A filter head's glass flange must be pulled up against a funnel with 49 N by this lever, which turns on a 10 mm pin inside a second lever and also has to limit their opening to 14°. With the pin's axis as datum, the head's axis is 55 mm ahead, its flange is 74 mm across with the underside 13.6 mm down, and the glass below that is 52 mm across; the outer lever leaves 45 mm between its ears and 83 mm inside its fork, has a flat underside 14.1 mm up, and its handle ends 146 mm behind and 47 mm below. A spring foot pushes down 17.6 mm behind the pin with up to 216 N, the hand adds up to 60 N at 105 mm from the pin, spilt solvent is wiped off with ethanol, and the yearly need is 6,000.

The lever is pressed from 2.5 mm aluminium 5052 and anodised. It is 44 mm wide at the ears and 82 mm at the fork, 0.5 mm a side inside its partner.

The fork's gap is 55 mm, 1.5 mm clear of the glass on each side. Its skirts stand 77 mm apart inside, so they also keep the 74 mm flange roughly centred. The prongs are crowned to a 200 mm radius and bear on the flange's centre line.

The stop costs no extra piece. The rear corner of each ear is a rounded heel 8 mm above the pin, and after 14° it meets the outer lever's flat underside.

The handle is 124 mm long and falls at 59°, steeper than the other one, which leaves room to squeeze. At this sharp knee the side flanges are trimmed to a 3 mm lip, because deeper ones would stretch too far in the press. A rib across the knee makes up for the lost depth.

The part in CadQuery (millimetres):

```python
"""Lower lever."""

from math import cos, hypot, radians, sin, tan
import cadquery as cq

FLANGE_T = 13.5
FACE_GAP = 0.13  # the clamp squeezes the membrane's rim to this
BOWL_R = 26
SHEET, FOLD_R, KNEE_R = 2.5, 3, 18
REACH, FORK_TIP = 55, 74
CROWN_H, CROWN_L, CROWN_R = 0.6, 29, 200  # each prong is crowned, and lies across the flange at its centre line
GRIP = FLANGE_T + FACE_GAP / 2 + CROWN_H - CROWN_R * (CROWN_H / CROWN_L) ** 2 / 2
BODY_W, JAW_R, NEST = 25, 44, SHEET + 0.5  # half widths of the upper lever; the lower nests inside it
HANDLE_L, HANDLE_W, HANDLE_DEPTH, HANDLE_END_DEPTH = 124, 13, 9, 6.5
EAR = 11.5
RIB_R, RIB_BLEND = 8, 2  # a rib across the inside of each knee carries the handle past the notch
OPENING = 14  # degrees, until the lower ears' heels meet the upper web; the handles stay 10 to 36 apart
HEEL_X, HEEL_R, HEEL_PLAY = -28, 2.5, 0.1
HEEL_Z = HEEL_R + (GRIP - HEEL_PLAY - HEEL_R + (HEEL_X + HEEL_R) * sin(radians(OPENING))) / cos(radians(OPENING))
LOWER = dict(side=-1, inset=NEST, flare=35, knee=-33, droop=59, tip_lean=59, neck=(-13, -48), skirt=12.5, slot=BOWL_R + 1.5,
             notch=-27, lip=3, rib=17, back=[(-13, HEEL_Z, 6), (HEEL_X, HEEL_Z, HEEL_R), (HEEL_X, 2, 2), (-22, -1, 1.5), (-27, -5, 2)])
PIN_HOLE = 10.3


def outline(workplane, points, inset=0):
    """A closed wire through (x, y) corners, ready to extrude; (x, y, r) rounds that corner."""
    face = cq.Face.makeFromWires(cq.Wire.makePolygon([cq.Vector(p[0], p[1], 0) for p in points], close=True))
    for x, y, r in (p for p in points if len(p) == 3):
        corner = min(face.Vertices(), key=lambda v: hypot(v.X - x, v.Y - y))
        face = face.fillet2D(r, [corner])
    wire = face.outerWire()
    if inset:
        wire = wire.offset2D(-inset)[0]
    return workplane.newObject([wire.moved(workplane.plane.location)]).toPending()


def on_handle(lever, along, deep=0):
    """The (x, z) that lies along a lever's handle from the knee, and deep in from its outer face."""
    a, side = radians(lever["droop"]), lever["side"]
    return (lever["knee"] - along * cos(a) + side * deep * sin(a), side * (GRIP + SHEET) - along * sin(a) - side * deep * cos(a))


def at_knee(lever, deep):
    """The (x, z) of the knee's corner, deep in from the outer face."""
    return on_handle(lever, lever["side"] * deep * tan(radians(lever["droop"] / 2)), deep)


def both_sides(half):
    """An outline's corners on +y, followed by their mirror images."""
    return half + [(p[0], -p[1], *p[2:]) for p in reversed(half)]


def lever_form(lever, deep):
    """The solid that a lever's sheet wraps: its outer face at deep = 0, its inner face at deep = SHEET."""
    side, flare = lever["side"], radians(lever["flare"])
    jaw, body = JAW_R - lever["inset"], BODY_W - lever["inset"]
    shoulder = REACH - jaw * tan(flare / 2)
    kink = shoulder - (jaw - body) / tan(flare)
    tip_x, tip_z = on_handle(lever, HANDLE_L)
    lean = radians(lever["tip_lean"])
    tip = cq.Plane(origin=(tip_x + HANDLE_W * cos(lean), 0, tip_z + HANDLE_W * sin(lean)),
                   xDir=(cos(lean), 0, sin(lean)), normal=(-sin(lean), 0, cos(lean)))
    outward = cq.Vector(-sin(radians(lever["droop"])), 0, cos(radians(lever["droop"]))) * side
    front, (back, low) = REACH + CROWN_L, on_handle(lever, HANDLE_L + 25, deep)
    web, far = side * (GRIP + SHEET - deep), 40
    rib_x, rib_z = on_handle(lever, lever["rib"])
    tilt, rise = radians(lever["droop"] / 2), RIB_R + SHEET
    rib = cq.Plane(origin=((rib_x + lever["knee"] + lever["rib"]) / 2 - rise * sin(tilt), 0,
                           (rib_z + side * (GRIP + SHEET)) / 2 + rise * cos(tilt)),
                   xDir=(sin(tilt), 0, -cos(tilt)), normal=(cos(tilt), 0, sin(tilt)))
    hollow = SHEET - deep  # how far this face lies under the rib's hollow side
    rib_r = RIB_R + hollow

    # plan: jaw, body, neck and handle
    form = outline(
        cq.Workplane("XY", origin=(0, 0, -200)),
        both_sides([(front + 5, jaw), (shoulder, jaw, jaw), (kink, body, 12), (lever["neck"][0], body, 9),
                    (lever["neck"][1], HANDLE_W, 12), (back - 5, HANDLE_W)]),
        inset=deep,
    ).extrude(300)

    # side: crown, web, knee and handle
    profile = outline(
        cq.Workplane("XZ", origin=(0, JAW_R + 5, 0)),
        [(front, web), (REACH, web - side * CROWN_H, CROWN_R), (REACH - CROWN_L, web, CROWN_R),
         (*at_knee(lever, deep), KNEE_R - side * (deep - SHEET)), (back, low), (back, far), (front, far)],
    ).extrude(2 * (JAW_R + 5))

    # spoon tip
    tip_r = HANDLE_W - deep
    spoon = (
        cq.Workplane(tip)
        .workplane(offset=-HANDLE_L)
        .moveTo(0, tip_r)
        .lineTo(0, 1.5 * HANDLE_W)
        .lineTo(-HANDLE_L, 1.5 * HANDLE_W)
        .lineTo(-HANDLE_L, -1.5 * HANDLE_W)
        .lineTo(0, -1.5 * HANDLE_W)
        .lineTo(0, -tip_r)
        .threePointArc((-tip_r, 0), (0, tip_r))
        .close()
        .extrude(2 * HANDLE_L)
    )
    form = form.intersect(profile).cut(spoon)

    form = (
        form.faces()
        .filter(lambda face: min(side * face.normalAt().z, outward.dot(face.normalAt())) > 0.1)
        .edges("not |Y")
        .fillet(FOLD_R + SHEET - deep)
    )

    def round_rib(edge):
        """Whether an edge runs round the foot of the rib."""
        points = [rib.toLocalCoords(edge.positionAt(t)) for t in (0, 0.3, 0.5, 0.8, 1)]
        return edge.geomType() != "LINE" and all(abs(hypot(p.x, p.y) - rib_r) < 0.01 for p in points)

    # rib
    form = form.union(cq.Workplane(rib).cylinder(3 * lever["rib"], rib_r))
    return form.edges().filter(round_rib).fillet(RIB_BLEND + SHEET - hollow)


lever = LOWER

side, slot, lip, top = lever["side"], lever["slot"], lever["lip"], GRIP + SHEET
hem, ear = side * (top - lever["skirt"]), -side * EAR

part = lever_form(lever, 0).cut(lever_form(lever, SHEET))

# trimmed edge of skirt, ear, knee and handle
trim = outline(
    cq.Workplane("XZ", origin=(0, JAW_R + 5, 0)),
    [(FORK_TIP, side * (top + 5)), (FORK_TIP, hem, 3), (22, hem, 4), (9, ear, 13), (-4, ear, 12), *lever["back"],
     (lever["notch"], side * (top - lip), 4), (*at_knee(lever, lip), 6), (*on_handle(lever, 7, lip), 7),
     (*on_handle(lever, 17, HANDLE_DEPTH), 12), (*on_handle(lever, HANDLE_L - 14, HANDLE_END_DEPTH), 20),
     on_handle(lever, HANDLE_L + 5, 3), on_handle(lever, HANDLE_L + 5, -10), at_knee(lever, -10)],
).extrude(2 * (JAW_R + 5))
part = part.intersect(trim)

# fork, with a lead-in at its mouth
mouth = outline(
    cq.Workplane("XY", origin=(0, 0, -2 * GRIP)),
    both_sides([(REACH, slot), (FORK_TIP - 6, slot, 8), (FORK_TIP + 2, slot + 4)]),
).extrude(4 * GRIP)
fork = (
    cq.Workplane("XY", origin=(0, 0, -2 * GRIP))
    .moveTo(REACH, slot)
    .threePointArc((REACH - slot, 0), (REACH, -slot))
    .close()
    .extrude(4 * GRIP)
    .union(mouth)
)
part = part.cut(fork)

pin = cq.Workplane("XZ", origin=(0, JAW_R, 0)).circle(PIN_HOLE / 2).extrude(2 * JAW_R)
part = part.cut(pin)

result = part
```
